- Pitch control surface at the trailing edge of a drone's rear wing, moving ±20°.
- Datum: inboard end of the hinge line, y outboard along it.
- Hinge: a straight 2 mm steel wire, 376 mm long, held by the wing's lugs at y 0 to 5, 185.5 to 190.5 and 371 to 376. The middle lug has a 4 mm radius.
- The wing is 14 mm deep at the hinge, and its trailing edge lies 46.5 mm behind.
- Drive: a pushrod under the wing, on an M2 screw 16 mm from the hinge line. The link's ball is centred at y 220.5. The servo stalls at 1 N m.
- In neutral, the drive's frame is tilted by 8° to the surface.
- Play at the hinge must stay small, or the surface flutters.
- Rain and salt air. 20 a year.

Low weight behind the hinge matters, so the elevator is a hollow shell of sintered PA12 with 1 mm walls. It stays solid at the ends, round the middle lug, at the horn and along the trailing edge. A 4.2 mm bore along its length lets the powder out of every bay.

Rain gets in by the bores, and without drains up to about 25 g of water would stay below them, half the elevator's own weight and mostly behind the hinge, where it invites flutter. Each of the three bays therefore has an 8 mm drain hole through its underside, at its lowest line, which runs below the hinge line. A 3 mm hole would be too small: surface tension round its rim carries π × 3 mm × 0.073 N/m = 0.69 mN, or 70 mg of water, and so holds back a pool about 8 mm deep, where this one is only 3 mm deep. Round 8 mm it carries at most 187 mg, and a drop that leaves the rim at 60° gets 187 mg × sin 60° = 162 mg. The drop itself takes 65 mg of that and the water in the hole 50 mg, and the other 47 mg, over 50 mm², hold back a pool 0.9 mm deep. Up to about 4 g can so stay in the three bays together, but only some 5 mm behind the hinge line, where it adds about 2% to the moment of the elevator's own weight.

The nose is round about the hinge line, with a 6.6 mm radius, so the gap to the wing stays the same through ±20°. A 7 mm slot clears the middle lug.

Printed holes are too rough for a close hinge. The wire therefore has a free 2.4 mm bore, and three bought polymer bushes, in 3.6 mm seats, run on it with 0.04 mm of play.

The horn is part of the print, 2.5 mm thick. At stall the rod pushes with 1 N m / 16 mm = 62 N. Where the horn leaves the surface it is about 17 mm wide, and 590 N mm over 119 mm³ is 5 MPa in bending. The ball's centre lies 4.25 mm beside the horn's middle, so the rod also twists the horn, by 62 N × 4.25 mm = 264 N mm. This is worst 2 mm above the screw, where the horn is about 11 mm wide: over 0.28 × 11 × 2.5² = 19 mm³ it makes 14 MPa of shear. On one face the push itself adds 1.5 × 62 N / (11 × 2.5) mm² = 3 MPa, which makes 17 MPa. Sintered PA12 bears about 48 MPa in tension and so some 28 MPa in shear, and the horn holds 1.6 times the load.

CAD program (build123d, mm):

```python
"""Right elevator."""

import math
from functools import cache
from build123d import *

X, Y, Z = Vector(1, 0, 0), Vector(0, 1, 0), Vector(0, 0, 1)
ORIGIN = Vector(0, 0, 0)
CUT = Mode.SUBTRACT


def tan(angle):
    return math.tan(math.radians(angle))


SKIN = 0.75
FLAP_WALL = 1.0
BOND = 0.2
CLEAR = {2: 2.4, 2.2: 2.6, 3: 3.4, 4: 4.5, 5: 5.5}  # clearance holes
THICK, CAMBER = 0.13, 0.03  # NACA 3413
HINGE_AT, OVERHANG, HINGE_WIRE, LUG, LUG_R, END_PLAY = 0.75, 4.5, 2, 5, 4, 0.6
BUSH = (3.5, 2.04, 3)  # outside, bore, length
FLAP_DRAIN = (2, 8)  # x, diameter: wide enough that surface tension holds back only a pool 0.9 deep
ELEVATOR_Y = 24
ELEVATOR_HORN = 215
FLAP_SPAN = 376
REAR_LE = 1193
REAR_TE = 1379
KINK_Y = 421
REAR_LE_SWEEP = 22.5
REAR_TE_SWEEP = 29
HORN = 16
HORN_T = 2.5
COVER_X = (-52, -15)
COVER_Y = (-54, 15)
COVER_Z = -7


def box(x0, x1, y0, y1, z0, z1):
    return Solid.make_box(abs(x1 - x0), abs(y1 - y0), abs(z1 - z0), Plane((min(x0, x1), min(y0, y1), min(z0, z1))))


def rod(at, along, d, length):
    return Solid.make_cylinder(d / 2, length, Plane(at, z_dir=along))


def frame(at, z_dir=Z, x_dir=None):
    return Plane(at, x_dir=x_dir, z_dir=z_dir).location


def point(place, x, y, z):
    return (place * Pos(x, y, z)).position


def ordinates(u, thick=THICK, camber=CAMBER):
    """Camber line and half thickness of a NACA four-digit section at u of its chord."""
    half = 5 * thick * (0.2969 * math.sqrt(u) - 0.126 * u - 0.3516 * u**2 + 0.2843 * u**3 - 0.1036 * u**4)
    return camber * (1 - ((u - 0.4) / (0.4 if u < 0.4 else 0.6)) ** 2), half


def rear_wing(y):
    outboard = max(abs(y) - KINK_Y, 0)
    nose = REAR_LE - outboard * tan(REAR_LE_SWEEP)
    return Vector(nose, y, 0), REAR_TE - outboard * tan(REAR_TE_SWEEP) - nose


class Hinge:
    """A control surface's hinge line. place: x to the trailing edge, y along the hinge. bay: the frame of its servo."""

    def __init__(self, cut, ends, span, horn, tilt, share=HINGE_AT, up=Z, **form):
        line, half = ordinates(share, **form)
        (nose0, chord0), (nose1, chord1) = map(cut, ends)
        start, end = (nose + X * (share * chord) + up * (line * chord) for nose, chord in ((nose0, chord0), (nose1, chord1)))
        along = (end - start).normalized()
        tail0, tail1 = nose0 + X * chord0, nose1 + X * chord1
        aft = (tail0 - start - along * (tail0 - start).dot(along)).normalized()
        (x0, y0), (x1, y1) = (((tail - start).dot(aft), (tail - start).dot(along)) for tail in (tail0, tail1))
        self.place, self.span, self.horn, self.tilt = frame(start, aft.cross(along), aft), span, horn, tilt
        self.bay = self.place * Pos(0, horn, 0) * Rot(0, -tilt, 0)
        self.chord = lambda y: x0 + (x1 - x0) * (y - y0) / (y1 - y0)
        self.radius = lambda y: half * (chord0 + (chord1 - chord0) * y / (end - start).length) + SKIN - 0.4

    def plan(self, place, x0, x1, y0, y1):
        """The corners of a rectangle of the hinge's or the bay's frame, seen from above."""
        z = COVER_Z if place is self.bay else 0
        return [(p.X, p.Y) for p in (point(place, x, y, z) for x, y in ((x0, y0), (x1, y0), (x1, y1), (x0, y1)))]

    def cut_outs(self, side):
        """What a skin leaves open for the surface and, underneath, for horn and servo cover."""
        shapes = [self.plan(self.place, -OVERHANG, 80, LUG, self.span - LUG)]
        if side < 0:
            shapes += [self.plan(self.bay, -9, 0, -2, HORN_T + 2), self.plan(self.bay, COVER_X[0] - 0.7, COVER_X[1] + 0.7, COVER_Y[0] - 0.7, COVER_Y[1] + 0.7)]
        return shapes


ELEVATOR = Hinge(rear_wing, (ELEVATOR_Y, KINK_Y), FLAP_SPAN, ELEVATOR_HORN, 8)


def bush_seats(hinge):
    """Three frames on a surface's hinge line, each with z into the seat of a bush."""
    ends = ((LUG + END_PLAY, Y), ((hinge.span + LUG) / 2 + 1, Y), (hinge.span - LUG - END_PLAY, -Y))
    return [frame(Y * y, way, X) for y, way in ends]


def flap(hinge):
    """A control surface in its hinge's frame: round nose, hollow bays, a slot for the middle lug, and the horn."""

    def profile(y, wall=0.0):
        r, tail = hinge.radius(y) - wall, hinge.chord(y) * (0.78 if wall else 1)
        edge = hinge.radius(y) + (SKIN - hinge.radius(y)) * tail / hinge.chord(y) - wall
        corners = [(0, y, r), (tail, y, edge), (tail, y, -edge), (0, y, -r)]
        return Wire([*Wire.make_polygon(corners, close=False).edges(), Edge.make_three_point_arc(corners[3], (-r, y, 0), corners[0])])

    y0, y1, middle = LUG + END_PLAY, hinge.span - LUG - END_PLAY, hinge.span / 2
    walls = sorted([(y0, y0 + 5), (middle - 8, middle + 8), (hinge.horn - 3, hinge.horn + HORN_T + 3), (y1 - 5, y1)])
    bay = Pos(0, hinge.horn, 0) * Rot(0, -hinge.tilt, 0)
    with BuildPart() as part:
        add(Solid.make_loft([profile(y0), profile(y1)], ruled=True))
        add([Solid.make_loft([profile(a[1], FLAP_WALL), profile(b[0], FLAP_WALL)], ruled=True) for a, b in zip(walls, walls[1:]) if b[0] - a[1] > 5], mode=CUT)
        with BuildSketch(Plane(bay * Rot(90, 0, 0))):
            Polygon((2, -4.5), (-3, -HORN + 1), (2.5, -HORN - 2.4), (20, -5), (20, -3), align=None)
            with Locations((0, -HORN)):
                Circle(3.5)
                Circle(CLEAR[2] / 2, mode=CUT)
        extrude(amount=HORN_T, dir=Y)
        add([rod(ORIGIN, Y, HINGE_WIRE + 0.4, hinge.span), rod(X * 10, Y, 4.2, hinge.span),  # the larger hole lets the powder out
             box(-12, LUG_R + 2, middle - LUG / 2 - 1, middle + LUG / 2 + 1, -12, 12)], mode=CUT)
        add([seat * rod(ORIGIN, Z, BUSH[0] + BOND / 2, BUSH[2]) for seat in bush_seats(hinge)], mode=CUT)
        # Each bay drains through its underside, where it is lowest
        add([rod((FLAP_DRAIN[0], (a[1] + b[0]) / 2, 0), -Z, FLAP_DRAIN[1], 10) for a, b in zip(walls, walls[1:]) if b[0] - a[1] > 5], mode=CUT)
    return part.part


@cache
def make_elevator():
    return flap(ELEVATOR)


result = make_elevator()
```
